Cover for a 1200 V module, 50,000 a year. Datum: centre of the baseplate's underside; x lengthwise, mm.
- Baseplate 106.4 x 61.4, top z 3: glue and seal to it.
- Four steel bushes at (±46.5, ±24) hold the cover down: collar ø10.8 to z 4.2, groove ø8.2 to 5.3, head ø9 to 6.2. Washers ø12.
- Terminals at x −28, 0, 28, 13.5 long. Each stands in a block 17 x 23, z 14.5 to 26.3, with a neck 15.1 x 19.5 to z 28, glued in. Block and neck are a U round the nut strip: gap 15.4 wide, open above z 16.2.
- A nut strip 15 wide slides in from −x to x 39 and must lock. Base z 16.5, top 23, and 28.5 for 22 at each terminal. It is hollow from below, with a rib from x −37.6 towards +x for the catch.
- Driver plugs enter over tab holder heads 5.6 x 8.6 at (48, ±10.5), top z 20.85; bar between them, top 18.85.
- Liquid filling enters from above, to z 12.5.
- Surface path between terminals: 17.

The cover must insulate, and hold the terminals and the strip. Flame-retardant, glass-filled PBT is moulded over the four bushes, whose grooves fill with plastic. Walls are 2 mm, but about 1 mm round the plugs' wells, with 1° of draft outside.

Three pads, 22 x 28.5 mm, rise 5.5 mm above the deck. The grooves between them bring the surface path over the top to about 25 mm. The shortest path slants down the strip's sides and crosses its low part: 2 × √(4.25² + 5.5²) + 6 = 20 mm, against the 17 mm needed. Under each pad a socket takes the terminal's block with 0.2 mm for glue, and the window above opens along the pull.

Slits in the floor of the nut strip's channel free a tongue 8 mm wide, whose 1.2 mm barb locks the strip, and they also let the filling in. Webs between the terminals reach down to z 11.5, 1 mm into the filling; at the walls they stop at z 14 so that air can pass.

The corners step in round the washers, wells 5 mm deep guide the plugs, and a rebate holds the sealant.

CAD program (CadQuery, mm):

```python
"""Housing. The shell, less the room of the bushes that it is moulded round."""

import math
import cadquery as cq

BASE_T = 3
BASE_R = 6.5
HOLES_X, HOLES_Y = 93, 48
CASE_L, CASE_W, WALL = 106, 60.6, 2
LEDGE, SHOULDER, TOWER_TOP, PAD_TOP = 6, 23, 26, 28.5  # heights above the baseplate's underside
RECESS_X, RECESS_Y, RECESS_R = 40, 17, 6.5
CORNER_R, EDGE_R, DRAFT, FIT_DRAFT, PLAY = 1, 0.4, 1, 0.5, 0.15
PITCH, PAD_L, PAD_W, PAD_R = 28, 22, 28.5, 0.6
TOWER_X, TOWER_Y, WELL_L, WELL_W, KEY_L, KEY_W = 43.3, 4, 7.2, 10, 0.8, 2.4
CHANNEL_W = 15.5
CHANNEL_FLOOR = 16.5
MOUTH = 0.7
WINDOW_L = 15.4
WINDOW_W = 20.2
WELL_FLOOR = 21
FLOOR_T = 1
WEB_T, WEB_W, WEB_EDGE, VENT_TOP = 1.4, 50, 11.5, 14  # webs between the terminals dip into the gel, and let air pass at the walls
CATCH_X = -37.8
TONGUE_L = 13
TONGUE_W = 8
SLIT = 2.5
BARB_L = 4
BARB_LAND = 0.6
BARB_H = 1.2
BEAD_W = 1
BEAD_H = 0.8
HEAD_D, BUSH_TOP = 9, LEDGE + 0.2
COLLAR_D, COLLAR_TOP = 10.8, BASE_T + 1.2  # spreads the screw's 5 kN over the copper
WAIST_D, WAIST_TOP = 8.2, COLLAR_TOP + 1.1  # the ledge fills this groove, so that the head holds it down
SLEEVE_L = 17
SLEEVE_W = 23
GLUE_LINE = 0.2
TAB_X = 48
TAB_INNER = 7.5
TAB_OUTER = 13.5
HOLDER_L, POST_W = 5.6, 2.6
CARRIER_END = PITCH + PAD_L / 2
WELL_Y = (TAB_INNER + TAB_OUTER) / 2
PAIR_W = TAB_OUTER - TAB_INNER + POST_W
FROM_LEFT = (False, True)


def level(z):
    return cq.Workplane("XY", origin=(0, 0, z))


def down_from(z):
    return cq.Workplane(cq.Plane(origin=(0, 0, z), xDir=(1, 0, 0), normal=(0, 0, -1)))


def rounded_rect(length, width, radius):
    return cq.Sketch().rect(length, width).vertices().fillet(radius).reset()


SIDES = (-1, 1)
corners = [(sx * HOLES_X / 2, sy * HOLES_Y / 2) for sx in SIDES for sy in SIDES]
pads = [(-PITCH, 0), (0, 0), (PITCH, 0)]  # midpoint, DC minus, DC plus
wells = [(TAB_X, s * WELL_Y) for s in SIDES]


def case_plan(inset=0):
    """The walls' outline on the baseplate, with a recess for the screw at each corner."""
    x, y = CASE_L / 2 - inset, CASE_W / 2 - inset
    rx, ry = RECESS_X - inset, RECESS_Y - inset
    outline = [
        (x, -ry), (x, ry), (rx, ry), (rx, y), (-rx, y), (-rx, ry),
        (-x, ry), (-x, -ry), (-rx, -ry), (-rx, -y), (rx, -y), (rx, -ry), (x, -ry),
    ]
    recesses = cq.selectors.BoxSelector((-rx - 1, -ry - 1, -1), (rx + 1, ry + 1, 1))
    return (
        cq.Sketch()
        .polygon(outline)
        .vertices(recesses)
        .fillet(RECESS_R + inset)
        .reset()
        .vertices("<X or >X or <Y or >Y")
        .fillet(CORNER_R)
        .reset()
    )


def tower_plan(plane):
    """The two corners of the tab end that rise as towers."""
    size = CASE_W / 2
    return plane.pushPoints([(TOWER_X + size / 2, s * (TOWER_Y + size / 2)) for s in SIDES]).rect(size, size)


def housing_room():
    """The hollow of the housing, from its rim up through the three terminal windows."""
    underside = CHANNEL_FLOOR - FLOOR_T
    room = (
        level(BASE_T)
        .placeSketch(case_plan(WALL))
        .extrude(SHOULDER - WALL - BASE_T, taper=DRAFT)
        .faces(">Z")
        .edges()
        .fillet(EDGE_R)
    )
    # rebate for the sealing bead
    room = room.union(level(BASE_T).placeSketch(case_plan(WALL - BEAD_W)).extrude(BEAD_H))
    for width, edge in [(CASE_W, VENT_TOP), (WEB_W, WEB_EDGE)]:  # webs
        room = room.cut(
            down_from(SHOULDER).rarray(PITCH, 1, 2, 1).rect(WEB_T, width).extrude(SHOULDER - edge, taper=FIT_DRAFT)
        )
    # trough round the channel
    room = room.cut(
        down_from(PAD_TOP)
        .center(-CASE_L / 2, 0)
        .rect(CASE_L / 2 + CARRIER_END + WALL, CHANNEL_W + 2 * WALL, centered=FROM_LEFT)
        .extrude(PAD_TOP - underside, taper=DRAFT)
    )
    # floors of the wells
    room = room.cut(tower_plan(down_from(SHOULDER - WALL)).extrude(SHOULDER - WELL_FLOOR, taper=DRAFT))
    # room for the tab holder
    room = room.union(
        level(BASE_T)
        .center(TAB_X, 0)
        .rect(HOLDER_L + 4 * PLAY, 2 * WELL_Y)
        .extrude(WELL_FLOOR - WALL - BASE_T, taper=FIT_DRAFT)
    )
    # and for its heads
    room = room.union(
        level(BASE_T)
        .pushPoints(wells)
        .rect(HOLDER_L + 4 * PLAY, PAIR_W + 4 * PLAY)
        .extrude(WELL_FLOOR - BASE_T, taper=FIT_DRAFT)
    )
    # sockets for the sleeves
    room = room.union(
        level(underside)
        .pushPoints(pads)
        .rect(SLEEVE_L + 2 * GLUE_LINE, SLEEVE_W + 2 * GLUE_LINE)
        .extrude(PAD_TOP - WALL - underside, taper=FIT_DRAFT)
    )
    # windows through the pads
    room = room.union(
        level(PAD_TOP - WALL).pushPoints(pads).rect(WINDOW_L, WINDOW_W).extrude(WALL, taper=FIT_DRAFT)
    )
    # slits that free the tongue and let the gel in
    tongue = (
        level(underside)
        .center(CATCH_X - TONGUE_L, 0)
        .rect(TONGUE_L, TONGUE_W, centered=FROM_LEFT)
        .extrude(FLOOR_T)
    )
    slits = (
        level(underside)
        .center(CATCH_X - TONGUE_L, 0)
        .rect(TONGUE_L + SLIT, TONGUE_W + 2 * SLIT, centered=FROM_LEFT)
        .extrude(FLOOR_T)
        .cut(tongue)
    )
    return room.union(slits)


def housing_channel():
    """The way of the nut carrier: open at the plain end, with a lead-in there and a barb on its floor."""
    depth = PAD_TOP - CHANNEL_FLOOR
    mouth_x = -CASE_L / 2 - MOUTH / 2
    half = CHANNEL_W / 2
    lead_in = (
        down_from(PAD_TOP)
        .polyline([
            (mouth_x, -half - 2 * MOUTH), (mouth_x + 3 * MOUTH, -half + MOUTH),
            (mouth_x + 3 * MOUTH, half - MOUTH), (mouth_x, half + 2 * MOUTH),
        ])
        .close()
        .extrude(depth, taper=FIT_DRAFT)
    )
    barb = (
        cq.Workplane("XZ", origin=(CATCH_X, 0, CHANNEL_FLOOR))
        .polyline([(0, 0), (0, BARB_H), (-BARB_LAND, BARB_H), (-BARB_L, 0)])
        .close()
        .extrude(TONGUE_W / 2, both=True)
    )
    return (
        down_from(PAD_TOP)
        .center(mouth_x, 0)
        .rect(CARRIER_END + 2 * PLAY - mouth_x, CHANNEL_W, centered=FROM_LEFT)
        .extrude(depth, taper=FIT_DRAFT)
        .union(lead_in)
        .cut(barb)
    )


def housing_shell():
    """The housing as the mould's steel shapes it."""
    # walls, which rise above the shoulder only at the towers
    towers = tower_plan(level(SHOULDER)).extrude(PAD_TOP - SHOULDER, taper=DRAFT)
    envelope = level(0).rect(2 * CASE_L, 2 * CASE_W).extrude(SHOULDER).union(towers)
    housing = (
        level(BASE_T)
        .placeSketch(case_plan())
        .extrude(TOWER_TOP - BASE_T, taper=DRAFT)
        .intersect(envelope)
    )
    deck = cq.selectors.BoxSelector((-CASE_L, -CASE_W, SHOULDER - 0.01), (RECESS_X, CASE_W, SHOULDER + 0.01))
    housing = housing.edges(deck).fillet(EDGE_R)
    # mounting ledges
    housing = housing.union(
        level(BASE_T).placeSketch(rounded_rect(CASE_L, CASE_W, BASE_R)).extrude(LEDGE - BASE_T, taper=DRAFT)
    )
    # pads; the grooves between them lengthen the creepage path
    pad = (
        level(SHOULDER)
        .placeSketch(rounded_rect(PAD_L, PAD_W, PAD_R))
        .extrude(PAD_TOP - SHOULDER, taper=DRAFT)
        .faces(">Z")
        .edges()
        .fillet(EDGE_R)
    )
    for x, y in pads:
        housing = housing.union(pad.translate((x, y, 0)))
    # wells for the driver's plugs, with a key between the tabs
    well_depth = TOWER_TOP - WELL_FLOOR
    spread = well_depth * math.tan(math.radians(DRAFT))  # the key is wider at its foot
    key = (
        level(WELL_FLOOR)
        .center(WELL_L / 2, 0)
        .rect(2 * (KEY_L + spread), KEY_W + 2 * spread)
        .extrude(well_depth, taper=DRAFT)
    )
    well = (
        down_from(TOWER_TOP)
        .placeSketch(rounded_rect(WELL_L, WELL_W, EDGE_R))
        .extrude(well_depth, taper=DRAFT)
        .cut(key)
    )
    for x, y in wells:
        housing = housing.cut(well.translate((x, y, 0)))
    return housing.cut(housing_channel()).cut(housing_room())


def make_bush():
    """The waist is moulded into the ledge, and the collar bears on the baseplate."""
    return (
        cq.Workplane("XZ")
        .polyline([
            (0, BASE_T), (COLLAR_D / 2, BASE_T), (COLLAR_D / 2, COLLAR_TOP),
            (WAIST_D / 2, COLLAR_TOP), (WAIST_D / 2, WAIST_TOP),
            (HEAD_D / 2, WAIST_TOP), (HEAD_D / 2, BUSH_TOP), (0, BUSH_TOP),
        ])
        .close()
        .revolve(360, (0, 0, 0), (0, 1, 0))
    )


housing = housing_shell()
bush = make_bush()
for x, y in corners:
    housing = housing.cut(bush.translate((x, y, 0)))

result = housing
```
